A crop-spraying drone carries its spinning-disc spray heads well below the arms, out of the motor fittings' way. This part is the hanger between arm and head.

- Top: held in a split clamp with a round socket, 25 mm in diameter and 21 mm deep, which ends at a shoulder with a 21 mm opening for the lines.
- Bottom: glued into the head's cap, a 25 mm socket 22 mm deep with a stop ledge.
- The shoulder and the ledge are 221 mm apart.
- An 8 mm hose and a 4.2 mm cable run down to the head and must be protected.
- A rubber bung, 4 mm thick and made for a 23 mm bore, is pressed into the hanger round hose and cable, 22 mm above the ledge. It keeps what enters by the head's drain holes out of the arm.
- The head weighs about 0.35 kg, with its centre of mass 80 mm below the ledge. Allow for 5 g sideways.
- It is exposed to spray and washing.
- Quantity: 2,000 a year.

Hose and cable need shelter and both sockets are round, so the hanger is a tube with the lines inside. Drawn 6061 of 25 mm with a 1 mm wall is stock. It is sawn to 221 mm, deburred inside and out so that its ends don't cut the lines or the bung, and anodised against the chemicals, with no other machining.

The 23 mm bore fits the bung and takes hose and cable side by side, 12.2 mm together, with room to thread them through.

The sideways jolt is 0.35 x 5 x 9.81 = 17 N. It acts 200 + 80 = 280 mm below the clamp's mouth, which makes 4.8 N m. The section modulus is 435 mm3, so the stress is 11 MPa. A thinner wall would carry that too, but the clamp squeezes the tube's end and would dent it more easily.

There are no cross holes. The clamp grips the top and glue holds the bottom, so nothing weakens the tube or lets liquid in through its wall. The lower end is open to the head, and there the bung keeps liquid from going up.

The model, in build123d:

```python
"""Drop tube."""

from functools import cache
from build123d import *

DROP_D = 25
DROP_Z = (-29, -250)


def outline(corners, r=0, plane=Plane.XY):
    """A sketch through the corners, rounded by r."""
    turn = sum(a[0] * b[1] - a[1] * b[0] for a, b in zip(corners, [*corners[1:], corners[0]]))
    with BuildSketch(plane) as sketch:
        Polygon(*corners[::1 if turn > 0 else -1], align=None)
        if r:
            fillet(sketch.vertices(), r)
    return sketch.sketch


def turn(profile, mode=Mode.ADD):
    """Revolves (radius, z) corners about z."""
    revolve(outline(profile, plane=Plane.XZ), Axis.Z, mode=mode)


@cache
def ring(d, bore, length):
    with BuildPart() as part:
        turn([(bore / 2, 0), (d / 2, 0), (d / 2, length), (bore / 2, length)])
    return part.part


@cache
def make_drop_tube():
    return ring(DROP_D, DROP_D - 2, DROP_Z[0] - DROP_Z[1])


result = make_drop_tube()
```
